The foot of a hose mast needs a piece that holds the pole upright. The pole is a 50 mm round tube, and its end rests on a 120 mm square foot plate, 12 mm thick. Four M10 cap screws hold that plate, on a 90 mm square about the pole's axis; their 16 mm heads need room for a key.

Hoses on a long boom, and a wire spool, bend the pole by about 125 N m at its foot. The pole goes in from above, and then stays for good. Above the plate, the next fitting on the pole starts at 580 mm. Indoor use among welding fumes; 200 a year.

A collar of 60.3 × 5 mm has the right bore: 50.3 mm, which leaves 0.15 mm a side round the pole. Tube bought in that size can't be relied on for it: with 1% on the diameter and 10% on the wall, its bore comes out anywhere from 48.7 to 51.9 mm, and the pole may not go in. So the collar is sawn from 60.3 × 6.3 mm tube, whose bore stays below 50 mm, and is then bored to 50.3 mm. The pole has to be precision tube, 50 ± 0.2 mm: with 1% on its diameter it could measure 50.5 mm, and would not go in either. S235 welds to both plate and pole.

I make it 100 mm high. The pole is then held at two levels, at the plate and at the collar's mouth, instead of by one ring of weld at its end. The collar's section modulus is about 11,100 mm³, so 125 N m gives 11 MPa.

Its outside radius is 30 mm. The screw heads begin 55 mm from the axis, which leaves 25 mm for the weld and the key.

CAD program (OpenSCAD, mm):

```openscad
// Mast socket.

$fn = 96;

mast_socket = [60.3, 5, 100];  // diameter, wall, length
eps = 0.01;

module make_tube(d, wall, length) {
    difference() {
        cylinder(d = d, h = length);
        translate([0, 0, -eps])
            cylinder(d = d - 2 * wall, h = length + 2 * eps);
    }
}

make_tube(mast_socket[0], mast_socket[1], mast_socket[2]);
```
